A generator's control cabinet has a hinged front door with a foam gasket on its inside. The cabinet's walls are 2 mm steel sheet and offer the gasket nothing to close on. Design the piece that does.

- Inside the walls the cabinet is 596 mm wide and 371 mm high. Positions are taken from these walls and from the shut door's inside face.
- The gasket is 6 mm thick and seals when squeezed to 4. It starts 3 mm from the walls and needs a land at least 13 mm wide all round.
- The latch turns about an axis 48 mm from the wall opposite the hinge. Its cam grips 7 mm behind the door's inside face, with a flat that reaches from 22 to 40 mm from that axis.
- A stiffening frame on the door reaches in past the gasket; its lower edge is 25 mm above the cabinet's floor.
- Devices are fitted and serviced through the front, so keep it open.
- Rain and dust outdoors, IP22 at least.
- 150 a year.

The gasket needs one unbroken plane, so I cut the stop as a single flat frame instead of joining four strips. It is 3 mm S235 sheet, laser-cut, welded to the cabinet's walls all round so that no water gets past behind the gasket, and painted with the cabinet.

The thickness follows from the door. The squeezed gasket ends 4 mm behind the door's inside face and the latch grips at 7 mm, which leaves 3 mm for the frame.

Outside, the frame fills the cabinet at 596 × 371 mm. Three sides are 16 mm wide: 3 mm of gap beside the gasket and 13 mm of land. The lower one stays 9 mm below the stiffening frame on the door.

The latch side is 24 mm wide. The cam's flat then laps the frame by 16 mm. With 16 mm of width the lap would be only 8.

This leaves an opening of 556 × 339 mm for the devices, with corners of 6 mm radius.

The model, in CadQuery:

```python
"""Door stop.

The origin is the engine's, on its crank axis, not the cabinet's. X points out through the door, whose inside face is at x = 1598 when shut.
Y points to the latch side, between walls at y = -298 and 298. Z points up from the cabinet's floor at z = 867.
"""

import cadquery as cq

SHEET = 3

PANEL_X, PANEL_HALF, PANEL_Z, PANEL_T = (1365, 1600), 300, (865, 1240), 2
DOOR_GAP = 4

PANEL_MIDDLE_Z = (PANEL_Z[0] + PANEL_Z[1]) / 2
PANEL_HEIGHT = PANEL_Z[1] - PANEL_Z[0]

DOOR_STOP_X = PANEL_X[1] - PANEL_T - DOOR_GAP

door_frame = (
    cq.Workplane("YZ", origin=(DOOR_STOP_X - SHEET, 0, PANEL_MIDDLE_Z))
    .rect(2 * (PANEL_HALF - PANEL_T), PANEL_HEIGHT - 2 * PANEL_T)
    .extrude(SHEET)
    .edges("|X")
    .fillet(2)
)

DOOR_OPENING = (
    cq.Workplane("YZ", origin=(DOOR_STOP_X - SHEET, 0, PANEL_MIDDLE_Z))
    .center((18 - 26) / 2, 0)
    .rect(2 * PANEL_HALF - 18 - 26, PANEL_HEIGHT - 2 * 18)
    .extrude(SHEET)
    .edges("|X")
    .fillet(6)
)

result = door_frame.cut(DOOR_OPENING)
```
